An air cylinder's rod ends in a fork 32 mm wide with a 16 mm gap and 16 mm holes. Design the pin that joins it to a 15 mm thick lever, which has a dry plain bush of 16 mm bore. The cylinder pulls with 1.7 kN, and the lever turns 59 degrees against the fork at every stroke. The joint lies level inside a housing, is reached by hand from below and has to come apart for service without a press. Each gripper has two of these joints, which means 100 pins a year.

A dry bush wants a smooth pin that doesn't rust, so I turn it from stainless 303 to 15.95 mm. The load is light for that size: 1,700 / (16 x 15) = 7 MPa on the bush and about 17 MPa of bending in the pin.

The rest of the shape is about putting it in by hand. A 22 mm head, 3 mm thick, stops it on one side of the fork. On the other a clip snaps into a 12 mm groove. The groove starts 32.8 mm below the head, so the 32 mm fork has 0.8 mm of end play and the clip never has to be forced on. Behind the groove 2.5 mm of pin remains as a shoulder for the clip, with a lead-in that finds the holes. It is parted off from bar, and only the head needs facing afterwards.

The model, in CadQuery:

```python
"""Clevis pin."""

import cadquery as cq

LEAD_IN = 0.5
RUN_PLAY = 0.05
CLEVIS_PIN_D = 16
PIN_TIP = 2.5
CLEVIS_W = 32
CLIPS = {10: (20, 1.2), 12: (23, 1.3)}  # DIN 6799 by groove: outside, thickness
END_PLAY = 0.8


def pin_outline(d, grip, groove):
    """A running pin that hangs under its head, with a DIN 6799 groove beyond its grip; upward from the tip."""
    head, d, near = d + 6, d - RUN_PLAY, -grip - END_PLAY
    far = near - CLIPS[groove][1] - 0.05
    return [(d - 2 * LEAD_IN, far - PIN_TIP), (d, far - PIN_TIP + LEAD_IN), (d, far), (groove, far), (groove, near), (d, near), (d, 0),
            (head, 0), (head, 3 - LEAD_IN), (head - 2 * LEAD_IN, 3)]


CLEVIS_PIN = pin_outline(CLEVIS_PIN_D, CLEVIS_W, 12)


def make_turned(outline):
    """A solid round piece from its outside, as (diameter, z) upward."""
    points = [(0, outline[0][1])] + [(d / 2, z) for d, z in outline] + [(0, outline[-1][1])]
    return cq.Workplane("XZ").polyline(points).close().revolve(360, (0, 0), (0, 1))


result = make_turned(CLEVIS_PIN)
```
